- Holds the end of a string in soft silicone: the string folds round a cross wire, and this piece keeps wire and string in place.
- Datum: a shoulder in the silicone, where a 3.6 mm channel widens to take this piece. The seat opens outward 8 mm above it at five places of use, and a few millimetres farther at the sixth.
- From below, a guide tube of 4 mm outside diameter stands 3 mm proud of the shoulder.
- Wire: 2 mm in diameter, 16 mm long, square to the string, 5.5 mm above the shoulder. Its ends lie in the silicone.
- String: 0.7 mm, one strand on each side of the wire, threaded from the open end.
- Pull: 35 N toward the shoulder. The silicone should see no more than about 1 MPa.
- Dry indoor use, 60 a year.

The silicone sets the size. The wire's free ends bear on 2 x 10 = 20 mm², and a 6 mm tube adds 14 mm² of shoulder: 35 / 34 = 1.0 MPa. The wire's ends alone would give 1.8 MPa.

A 4 mm bore leaves 1 mm on each side of the wire, enough for a 0.7 mm strand to pass and be renewed from the open end. At the bottom the bore is opened to 4.2 mm for 3.2 mm, so the guide tube's end slips in and the string never meets silicone.

The shoulder's share of the pull is about 15 N. It presses the wire on two 1 mm walls with 15 / 4 = 3.7 MPa, which PTFE should bear, and the string slides easily on it. The piece is a sawn 8 mm length, flush with the seat's opening at five of the six places, with the socket and the 2 mm cross hole drilled in a jig.

The part in CadQuery (millimetres):

```python
"""Anchor liner. It takes the end of the guide tube, and its bore lets the string round the wire."""

import cadquery as cq

ANCHOR_LINER_D, ANCHOR_LINER_BORE, ANCHOR_LINER_L = 6, 4, 8
ANCHOR_SOCKET_D, ANCHOR_SOCKET_L = 4.2, 3.2  # for the end of the guide tube
ANCHOR_D = 2
ANCHOR_AT = 5.5


def make_liner(d, bore, length):
    return cq.Workplane("XY").circle(d / 2).circle(bore / 2).extrude(length)


socket = cq.Workplane("XY").circle(ANCHOR_SOCKET_D / 2).extrude(ANCHOR_SOCKET_L)
anchor_hole = (
    cq.Workplane("YZ", origin=(0, 0, ANCHOR_AT))
    .circle(ANCHOR_D / 2)
    .extrude(ANCHOR_LINER_D, both=True)
)

liner = (
    make_liner(ANCHOR_LINER_D, ANCHOR_LINER_BORE, ANCHOR_LINER_L)
    .cut(socket)
    .cut(anchor_hole)
)

result = liner
```
